At the tip of each drone arm, this piece carries a propeller motor. Measure from the motor's axis, with x pointing outward along the arm.

- The arm is a 20 mm square tube ending at x = -25. The piece lies on its top face and uses M4 bolts at x = -51 and -33.
- The motor's base is 44 mm across, with four M3 threads on a 25 mm circle, on the diagonals.
- The base has four 8 mm air passages at radius 15, on the x and y axes, which must stay open. Its central bearing needs a free circle of 12 mm.
- Four M3 standoffs, 5 mm across, hold a speed controller's plate below, at (26.5, ±18) and (-22, ±18).
- Thrust is 32 N upward; peak torque is 0.7 N m.
- It works outdoors in disinfectant mist.
- Eight per drone, 160 a year.

Thrust bends the piece about the outer arm bolt: 32 N x 33 mm = 1,056 N mm. With 2.5 mm 6061 plate, about 41 mm of width remains beside the bolt hole, and the stress is 25 MPa. That leaves ample margin even without help from the controller's plate below.

The plate is 46 mm wide, so it supports the whole 44 mm motor base and takes the standoffs at its sides. Toward the hub it tapers to 26 mm, because only the 20 mm arm lies under it there. It runs from x = -58 to 32, and its corners are rounded to 4 mm.

The 12 mm centre hole frees the bearing, and four 8 mm holes continue the motor's air passages. All this is flat work, so the plate is laser-cut, deburred and anodised black.

CAD program (CadQuery, mm):

```python
"""Motor plate."""

import math
import cadquery as cq


def sin(degrees):
    return math.sin(math.radians(degrees))


def cos(degrees):
    return math.cos(math.radians(degrees))


def polar(radius, degrees):
    return radius * cos(degrees), radius * sin(degrees)


M3_CLEAR, M4_CLEAR = 3.4, 4.5
PLATE_T = 2.5  # hub and motor plates, 6061
ROTOR_R = 625
TIP_BOLTS = (574, 592)
DIAGONALS = (45, 135, 225, 315)
MOUNT_IN, MOUNT_OUT, MOUNT_W, MOUNT_NECK, MOUNT_TAPER = -58, 32, 46, 26, 26
MOUNT_BOLTS = [(r - ROTOR_R, 0) for r in TIP_BOLTS]
MOUNT_POSTS = [(x, side * 18) for x in (26.5, -22) for side in (1, -1)]
MOTOR_PCD, MOTOR_RELIEF = 25, 12  # motor base standard: four M3 on a 25 circle
MOTOR_AIR_R, MOTOR_AIR_D = 15, 8  # four air passages through base and plate


def mount_plate():
    half = [(MOUNT_OUT, MOUNT_W / 2), (MOUNT_IN + MOUNT_TAPER, MOUNT_W / 2), (MOUNT_IN, MOUNT_NECK / 2)]
    return (
        cq.Workplane("XY")
        .polyline(half + [(x, -y) for x, y in reversed(half)])
        .close()
        .extrude(PLATE_T)
        .edges("|Z")
        .fillet(4)
        .faces(">Z")
        .workplane(origin=(0, 0, 0))
        .pushPoints(MOUNT_BOLTS)
        .hole(M4_CLEAR)
        .pushPoints(MOUNT_POSTS)
        .hole(M3_CLEAR)
    )


MOTOR_SCREWS = [polar(MOTOR_PCD / 2, a) for a in DIAGONALS]

plate = (
    mount_plate()
    .pushPoints([(0, 0)])
    .hole(MOTOR_RELIEF)
    .pushPoints(MOTOR_SCREWS)
    .hole(M3_CLEAR)
    .polarArray(MOTOR_AIR_R, 0, 360, 4)
    .hole(MOTOR_AIR_D)
)

result = plate
```
